- Carries the pusher motor of a drone on the flat tail end of its pod.
- All positions are from the motor's axis, looking along it, with up as up.
- Motor: 50 mm across, four M4 threads on a 30 mm circle at 45°. Its three leads come forward 17 mm below the axis. Its shaft's end and clip turn in a 16 mm bore of the foot, 1 mm short of the plate.
- Bulkhead ahead of the plate: 6 mm laminate with a 44 mm hole and four M3 threads on a 41 mm square.
- The pod ends in an oval 70 mm wide and 72 mm high, which the plate should continue without a step.
- Loads: 43 N of thrust toward the pod, 1.5 N m of torque, and the heat of the motor's foot.
- The motor is screwed to the plate before the plate goes on the aircraft.
- Outdoors, in the propeller's wind; 200 a year.

Motor screws and bulkhead screws need different patterns and opposite directions, so a separate plate joins them. Aluminium 6061-T6 carries heat away from the motor's foot. A flat plate with plain holes is laser-cut in one go, then tumbled and anodised against weather.

It is 3 mm thick. Thrust presses it onto the bulkhead, and the torque puts only 1.5 N m / 29 mm / 4 = 13 N on each M3 screw, so strength isn't the limit.

The outline follows the 70 x 72 mm oval of the pod's end and covers the cut edge of the shells. About 6 mm of metal remains outside the corner holes.

The M4 holes are 4.5 mm and the M3 holes 3.4 mm, which leaves room to line up both patterns. The motor's screw heads lie inside the bulkhead's 44 mm hole. A slot of 15 x 7 mm, centred 17 mm below the axis, passes the leads. A 16 mm hole in the middle keeps the plate clear of the shaft's end and clip.

CAD program (build123d, mm):

```python
"""Cruise motor plate."""

from bisect import bisect
from functools import cache
from math import cos, hypot, pi, sin
from build123d import *

LEFT = 1
RIGHT = -1
SIDES = (LEFT, RIGHT)
GLUE = 0.12  # bond line between a skin and what stiffens it
SEAM_DRAFT = 0.03  # lean of the pod's walls at their seams
M3_CLEAR = 3.4
M4_CLEAR = 4.5
POD_ROWS = ((-338, 170, 242, 35, 206, 2.3, 2.3), (-290, 149, 251, 57, 202, 3, 2.9), (-220, 126, 263, 79, 198, 3.8, 3.3),
            (-120, 111, 279, 95, 194, 4.5, 3.4), (0, 108, 291, 101, 190, 4.5, 3.3), (130, 108, 294, 102, 188, 4.5, 3.1),
            (260, 108, 290, 98, 184, 4.5, 2.7), (380, 111, 269, 85, 177, 3.8, 2.4), (465, 123, 233, 60, 172, 2.8, 2.2),
            (515, 142, 201, 34, 170, 2.2, 2), (534, 157, 184, 17, 170, 2, 2), (540, 164, 176, 7, 170, 2, 2))
POD_SKIN, POD_TAIL = 1.4, POD_ROWS[0][0]
CRUISE_MOTOR = (50, 52, 59, 30, 4, 8, 16, 12, 14, 34, 8)
THRUST_Z = 206
CRUISE_PLATE_T = 3
BULKHEAD_SCREWS = 41
CUT = Mode.SUBTRACT


def blend(t, a, b, slope_a, slope_b):
    return (1 - t) ** 2 * ((1 + 2 * t) * a + t * slope_a) + t * t * ((3 - 2 * t) * b + (t - 1) * slope_b)


@cache
def row_slopes(rows, column):
    rates = [(b[column] - a[column]) / (b[0] - a[0]) for a, b in zip(rows, rows[1:])]
    return [rates[0], *(2 * p * q / (p + q) if p * q > 0 else 0 for p, q in zip(rates, rates[1:])), rates[-1]]


def row_at(rows, x):
    """The sizes at station x, on fair curves that pass through the rows and never overshoot them."""
    k = min(max(bisect([r[0] for r in rows], x) - 1, 0), len(rows) - 2)
    step = rows[k + 1][0] - rows[k][0]
    return [blend((x - rows[k][0]) / step, rows[k][i], rows[k + 1][i], *(s * step for s in row_slopes(rows, i)[k:k + 2])) for i in range(1, len(rows[0]))]


def fair(points):
    return Edge.make_spline([Vector(p) for p in points], parameters=list(range(len(points))))


def between(one, other):
    """The flat face between two fair curves that run the same way."""
    ends = [Edge.make_line(one[k], other[k]) for k in (0, -1) if (Vector(one[k]) - Vector(other[k])).length > 1e-6]
    face = Face(Wire([fair(one), fair(other), *ends]))
    return face if face.normal_at().Z > 0 else -face


@cache
def section_sizes(rows, x, wall):
    """The row at x, wall inside the skin."""
    sizes, rates = row_at(rows, x), [min(abs(q - p), 2.5) for p, q in zip(row_at(rows, x - 0.5), row_at(rows, x + 0.5))]
    return [*(size + inward * wall * hypot(1, rate) for size, inward, rate in zip(sizes, (1, -1, -1), rates)), *sizes[3:]]


def arch_point(rows, x, wall, share):
    """A point of half a body section as (along the seam's plane, away from it); share runs from one seam to the other."""
    a, b, high, crest, full_a, full_b = section_sizes(rows, x, wall)
    c, s = abs(cos(pi * share)), abs(sin(pi * share)) * (0 < share < 1)
    edge, full = (a, full_a) if share < 0.5 else (b, full_b)
    r = (c ** full + s ** full) ** (-1 / full)
    return crest + (edge - crest) * r * c * (1 - SEAM_DRAFT * r * s), high * r * s


def arch(rows, x, wall=0.0, count=40):
    return [arch_point(rows, x, wall, k / count) for k in range(count + 1)]


def pod_section(x, wall=POD_SKIN + GLUE):
    """The pod's section at x, wall inside its outer face, as (y, z); with wall 0, its outline."""
    return between(*([(side * v, u) for u, v in arch(POD_ROWS, x, wall)] for side in SIDES))


def corners(size, x=0, y=0):
    return [(x + i * size[0] / 2, y + j * size[1] / 2) for i in (1, -1) for j in (1, -1)]


def bolt_circle(d):
    return corners((d * cos(pi / 4), d * sin(pi / 4)))


with BuildPart() as plate:
    with BuildSketch():
        add(pod_section(POD_TAIL, 0).moved(Pos(0, -THRUST_Z)))
        Circle(8, mode=CUT)
        with Locations(*bolt_circle(CRUISE_MOTOR[3])):  # four M4 on a 30 circle
            Circle(M4_CLEAR / 2, mode=CUT)
        with GridLocations(BULKHEAD_SCREWS, BULKHEAD_SCREWS, 2, 2):
            Circle(M3_CLEAR / 2, mode=CUT)
        with Locations((0, -17)):
            SlotOverall(15, 7, mode=CUT)  # for the leads
    extrude(amount=CRUISE_PLATE_T)

result = plate.part
```
